- Closes the outer side of a robot wrist's fork arm, over the middle of a reducer.
- Datum: the arm's outer face, depths inward.
- The arm is 30 mm thick there, with a 60 H7 bore. Behind it the reducer's carrier has a 60 mm recess, 10 mm deep, with an open, oil-filled hole in its middle.
- Arm and carrier must be lined up before their twenty M10 screws are tightened. Those screws stand round the cap on a 148 mm circle, with 16 mm heads.
- No oil may escape. No outside load; dust and spray.
- Yearly need: 1,500.

One piece can do both jobs, lining up and sealing, if it reaches through the arm into the carrier. So the cap has a 59.96 mm spigot, 39 mm long: 30 through the arm and 9 into the 10 mm recess, which leaves 1 mm at the bottom. It goes in first and centres the two parts while the M10 screws are tightened.

The O-ring groove lies 34.5 mm deep, inside the carrier's recess, so oil is stopped before it reaches the joint. Its root is 56 mm across; a 2.5 mm ring is squeezed to 2.0 mm, or 20%.

The 124 mm disc stays 4 mm clear of the screw heads. Four M5 screws on 104 mm hold it, which is enough with no load. It is turned from 6061-T6, drilled in a jig and painted on the outside only: a coat of 0.05 mm would make the spigot 60.06 mm, too large for its bore. A low ring stands on the outer face.

The model, in build123d:

```python
"""Wrist cap. z = 0 is the arm's outer face; z counts outward, so depths are negative."""

import math
from collections import namedtuple
from build123d import *

FORE = (1, 0, 0)
LEFT = (0, 1, 0)
UP = (0, 0, 1)
Seat = namedtuple("Seat", "name at way d depth inner length r along solid lead", defaults=(0, None, None, None, False, False))
LEAD_IN, LEAD_ANGLE = 0.8, 30  # chamfer at the mouth of a seat with `lead`
Holes = namedtuple("Holes", "name spots way d depth kind pitch", defaults=("drill", None))
Groove = namedtuple("Groove", "name at way bore d width outside", defaults=(False,))
COARSE = {3: 0.5, 4: 0.7, 5: 0.8, 6: 1, 8: 1.25, 10: 1.5, 12: 1.75, 16: 2, 20: 2.5, 24: 3}
POINT = 118  # drill point


def facing(at, way, along=None):
    """The plane through `at` that looks toward `way`; its x is the model's x, or y if it looks along x."""
    way = Vector(way).normalized()
    x = Vector(along or (LEFT if abs(way.X) > 0.8 else FORE))
    return Plane(at, x_dir=x - way * x.dot(way), z_dir=way)


def spots(at, way, points, along=None):
    return [tuple(facing(at, way, along).from_local_coords(p)) for p in points]


def polar(r, angle):
    return r * math.cos(math.radians(angle)), r * math.sin(math.radians(angle))


def ring(at, way, d, count, start=None):
    start = 180 / count if start is None else start
    return spots(at, way, [polar(d / 2, start + 360 * k / count) for k in range(count)])


def pitch_of(holes):
    return holes.pitch or COARSE[holes.d]


def tap_drill(holes):
    """Diameter and depth of the hole under a thread."""
    return round(holes.d - pitch_of(holes) + 0.01, 1), holes.depth + 3 * pitch_of(holes)


FORK_LEFT = 135
CAP_Y = 165
CLEARANCE = {3: 3.4, 4: 4.5, 5: 5.5, 6: 6.6, 8: 9, 10: 11, 12: 13.5, 16: 17.5}
PILOT_PLAY, WIDE_PILOT_PLAY = 0.04, 0.14  # comes off spigots up to 100 across, and off larger ones
CARRIER_RECESS = 10
CARTRIDGE_RING_Z = 65


def outline(points, plane=Plane.XY, radius=0):
    """A polygon; a point's third number, or `radius`, rounds its corner."""
    with BuildSketch(plane) as sketch:
        area = sum(a[0] * b[1] - b[0] * a[1] for a, b in zip(points, [*points[1:], points[0]]))
        Polygon(*[p[:2] for p in (points if area > 0 else points[::-1])], align=None)
        for p in points:
            if r := p[2] if len(p) > 2 else radius:
                fillet(sketch.vertices().sort_by_distance((*p[:2], 0))[0], r)
    return sketch.sketch


def spin(profile, at=(0, 0, 0), way=UP, mode=Mode.ADD, seam=None):
    """Revolves a half section (radius, height) about the line through `at`."""
    plane = facing(at, way, seam)
    revolve(outline(profile, Plane(at, x_dir=plane.x_dir, z_dir=-plane.y_dir)), Axis(at, way), mode=mode)


def sleeve(bore, d, z0, z1, edge=0):
    """Half section of a plain ring or pin with chamfered edges."""
    a, b = bore / 2, d / 2
    if not edge:
        return [(a, z0), (b, z0), (b, z1), (a, z1)]
    inside = [(a + edge, z1), (a, z1 - edge), (a, z0 + edge), (a + edge, z0)] if bore else [(0, z1), (0, z0)]
    return [(b - edge, z0), (b, z0 + edge), (b, z1 - edge), (b - edge, z1), *inside]


def seat_tool(seat, stock=0):
    """What a seat takes away; `stock` leaves that much on its floor and walls."""
    plane = facing(seat.at, seat.way, seat.along).offset(stock)
    with BuildPart() as tool:
        with BuildSketch(plane):
            if not seat.length:
                Circle(seat.d / 2 - stock)
            elif seat.r:
                RectangleRounded(seat.length - 2 * stock, seat.d - 2 * stock, seat.r - stock)
            else:
                SlotOverall(seat.length - 2 * stock, seat.d - 2 * stock)
        extrude(amount=seat.depth)
        if seat.lead and not stock:
            low = seat.depth - 2 * LEAD_IN / math.tan(math.radians(LEAD_ANGLE))
            spin([(0, low), (seat.d / 2 - LEAD_IN, low), (seat.d / 2 + LEAD_IN, seat.depth), (0, seat.depth)], seat.at, seat.way)
    return tool.part


def hole_tool(holes):
    r, cone = holes.d / 2, 1 / math.tan(math.radians(POINT / 2))
    profile = [(0, 0.5), (r, 0.5), (r, -holes.depth)]
    if holes.kind == "tap":
        d, depth = tap_drill(holes)
        profile += [(d / 2, -holes.depth), (d / 2, -depth), (0, -depth - cone * d / 2)]
    else:
        profile += [(0, -holes.depth - (0 if holes.kind == "flat" else cone * r))]
    with BuildPart() as tool:
        spin(profile)
    return tool.part


def machine(features):
    """Cuts seats, grooves and hole patterns from the piece that is being built."""
    for feature in features:
        if isinstance(feature, Seat):
            add(seat_tool(feature), mode=Mode.SUBTRACT)
        elif isinstance(feature, Groove):
            spin(sleeve(feature.bore, feature.d, -feature.width, 0), feature.at, feature.way, Mode.SUBTRACT)
        else:
            tool = hole_tool(feature)
            with Locations(*[facing(p, feature.way) for p in feature.spots]):
                add(tool, mode=Mode.SUBTRACT)


CAP_PILOT = 60


def grooved(r, z, width, root):
    return [(r, z), (root, z), (root, z + width), (r, z + width)]


SPIGOT = lambda d: (d - (PILOT_PLAY if d <= 100 else WIDE_PILOT_PLAY)) / 2
ring_groove = lambda d, z=CARTRIDGE_RING_Z: (z - 1.65, 3.3, d / 2 - 2)  # for an O-ring of 2.5 cord
CAP_T, CAP_END, CAP_RING_Z = 6, FORK_LEFT - CAP_Y - CARRIER_RECESS + 1, FORK_LEFT - CAP_Y - 4.5  # the O-ring seals in the carrier's recess
CAP_PROFILE = [(0, CAP_END), (SPIGOT(CAP_PILOT) - 1, CAP_END), (SPIGOT(CAP_PILOT), CAP_END + 1), *grooved(SPIGOT(CAP_PILOT), *ring_groove(CAP_PILOT, CAP_RING_Z)), (SPIGOT(CAP_PILOT), 0),
               (62, 0), (62, CAP_T - 1), (61, CAP_T), (44, CAP_T), (40, CAP_T + 4), (36, CAP_T + 4), (34, CAP_T + 2), (0, CAP_T + 2)]
CAP_CUTS = [Holes("screws", ring((0, 0, CAP_T), UP, 104, 4), UP, CLEARANCE[5], CAP_T + 1)]
profile = CAP_PROFILE
cuts = CAP_CUTS

with BuildPart() as piece:
    spin(profile)
    machine(cuts)

result = piece.part
```
